Refrigerant crosses an air-conditioner's outdoor coil in tubes that run out and back through a stack of aluminium fins. Datum: x right from the cabinet's middle, y back from its front (mm).

- The coil is an L: along y = 267 from an end plate at x = 170, round a corner of 61 centreline radius, then along x = -367 forward to an end plate at y = 87.
- Passes are 21 apart in height. Each tube makes two, with both open ends at x = 184.
- Fins and plates have collars of 7.2 bore, which must grip the tube tightly for heat.
- Pipes 7 thick are brazed 8 deep into the open ends.
- R32 at 4.15 MPa; outdoors.
- Twelve a unit, 2.4 million a year.

Two passes with both open ends on one side make the tube a hairpin. I bend it from soft copper, 7 × 0.4 mm. Its U has a centreline radius of 10.5 mm, one and a half diameters, and stands just outside the front end plate.

No bent tube could be threaded through the fins. The hairpin is made straight, with legs about 710 mm long, and laced through the flat stack with 0.2 mm of play. A mandrel then expands it. At 7.2 mm, as drawn, it would only touch the collars, so the mandrel must be sized to bring it to 7.3 mm: that stretches every collar by 0.1 mm, and the collar grips. Then the whole stack is bent round the corner together.

Each mouth is belled to a 7.2 mm bore over 8 mm, which leaves 0.1 mm all round the brazed pipe for solder. The bell's 0.35 mm wall is the weakest place: 4.15 × 7.2 / (2 × 0.35) = 43 MPa, about a fifth of what breaks soft copper.

The part in FreeCAD (millimetres):

```python
"""Coil tube. A hairpin as it is after expanding and the coil's bend, with a bell at each mouth for what is brazed into it."""

import FreeCAD as App
import Part
from FreeCAD import Vector

TUBE_D = 7
TUBE_WALL = 0.4
TUBE_PITCH = 21
EXPANDED_D = 7.2
BELL_WALL = 0.35
BELL_TAPER = 2
FIN_PITCH = 1.4
FINS = 85
BACK_PACKS = 4
PACK = FINS * FIN_PITCH
COIL_Y = 267
COIL_R = 61
PARTITION_X = 170
BEND_X, BEND_Y = PARTITION_X - BACK_PACKS * PACK, COIL_Y - COIL_R
COIL_X, COIL_FRONT = BEND_X - COIL_R, BEND_Y - PACK
SOCKET, BRAZE_GAP, STICK_OUT = 8, 0.1, 14
TUBE_END, TUBE_START = PARTITION_X + STICK_OUT, COIL_FRONT - 5

wall, bell = TUBE_WALL * (TUBE_D - TUBE_WALL) / (EXPANDED_D - TUBE_WALL), TUBE_D / 2 + BRAZE_GAP
root, neck = TUBE_END - SOCKET, TUBE_END - SOCKET - BELL_TAPER
high = TUBE_PITCH / 2

X, Y, Z = Vector(1, 0, 0), Vector(0, 1, 0), Vector(0, 0, 1)


def section(x, y, normal):
    centre = Vector(x, y, high)
    wires = [
        Part.Wire(Part.makeCircle(radius, centre, normal))
        for radius in (EXPANDED_D / 2, EXPANDED_D / 2 - wall)
    ]
    return Part.makeFace(wires, "Part::FaceMakerBullseye")


back_leg = section(neck, COIL_Y, -X).extrude(Vector(BEND_X - neck, 0, 0))
coil_bend = section(BEND_X, COIL_Y, -X).revolve(Vector(BEND_X, BEND_Y, high), Z, 90)
side_leg = section(COIL_X, BEND_Y, -Y).extrude(Vector(0, TUBE_START - BEND_Y, 0))

profile = [
    (neck, EXPANDED_D / 2 - wall),
    (root, bell),
    (TUBE_END, bell),
    (TUBE_END, bell + BELL_WALL),
    (root, bell + BELL_WALL),
    (neck, EXPANDED_D / 2),
]
points = [Vector(x, COIL_Y + r, high) for x, r in profile]
mouth = Part.Face(Part.makePolygon(points + points[:1])).revolve(Vector(0, COIL_Y, high), X, 360)

hairpin_bend = section(COIL_X, TUBE_START, -Y).revolve(Vector(COIL_X, TUBE_START, 0), X, 180)

half = back_leg.multiFuse([coil_bend, side_leg, mouth])
hairpin = half.multiFuse([hairpin_bend, half.mirror(Vector(0, 0, 0), Z)])

result = hairpin
Part.show(result)
```
